A signal lamp stands on a small shelf at the side of a robot's roof rack. The shelf is one leg of an L bent from 2 mm stainless sheet, and its rear end is open and springy. Add a piece that ties the two legs together there.

- The L is 190 mm long. From the inner corner of the L, the shelf reaches 75 mm outward and the wall 138 mm down. The bend's inner radius is 2 mm.
- The lamp weighs 0.26 kg, is 258 mm tall and stands on a 50 mm foot, 37 mm out from the wall and 139 mm ahead of the L's rear end. There a post of the rack backs the wall. Shocks of 10 g push its head sideways with 26 N, about 170 mm above the shelf.
- Nothing may stick out past the shelf's edge or below the wall.
- Welded rack, painted as a whole, outdoors in spray.
- 40 a year.

The shock's moment is only 26 N × 0.17 m = 4.4 N m, so the need is stiffness, not strength. A flat gusset across the rear end of the L gives it there: that end can't nod without stretching or squeezing the web in its own plane.

The lamp stands nearly 140 mm further forward, so under it the 2 mm shelf carries the moment by itself. If only a strip as wide as the lamp's 50 mm foot helps, it bends at 4400 / (50 × 2² / 6) = 132 MPa, and 304 yields at about 210. It tilts by 4400 × 37 / (200,000 × 50 × 2³ / 12) = 0.024 rad, which sways the head by about 4 mm. The web does little against that. If the lamp must stand stiller, a second web of the same shape goes across the front end, 51 mm from the lamp.

It is 304, the same as the L, so it welds with the same filler and doesn't start rust at the seam. At 2 mm it also matches the sheet it joins, and both edges heat evenly. It is laser-cut and needs no bends.

The web fills the full 75 mm of the shelf and the full 138 mm of the wall, with a sloping free edge between them. The lower end is 16 mm wide, because a sharp point there would burn away in welding. The inner corner is rounded to 2 mm and sits in the bend.

The model, in FreeCAD:

```python
"""The web, drawn lying flat: from the L's inner corner, x points out along the shelf and y points up."""

from math import sqrt

import FreeCAD as App
import Part
from FreeCAD import Vector

HOOP_R = 198
HOOP_TUBE = 30
POD_LOW = 585
POD_TOP = 725
POD_OUT = 290
POD_T = 2
POD_Y = HOOP_R + HOOP_TUBE / 2

POD_WEB = (POD_OUT - POD_Y - POD_T, POD_TOP - POD_LOW - POD_T)


def make_pod_web():
    w, h = POD_WEB
    z = -POD_T / 2
    mid = POD_T * (1 - sqrt(0.5))
    start, end = Vector(POD_T, 0, z), Vector(0, -POD_T, z)
    corner = Part.Arc(start, Vector(mid, -mid, z), end).toShape()
    sides = Part.makePolygon([end, Vector(0, -h, z), Vector(16, -h, z), Vector(w, 0, z), start])
    face = Part.Face(Part.Wire([corner, *sides.Edges]))
    return face.extrude(Vector(0, 0, POD_T))


result = make_pod_web()
Part.show(result)
```
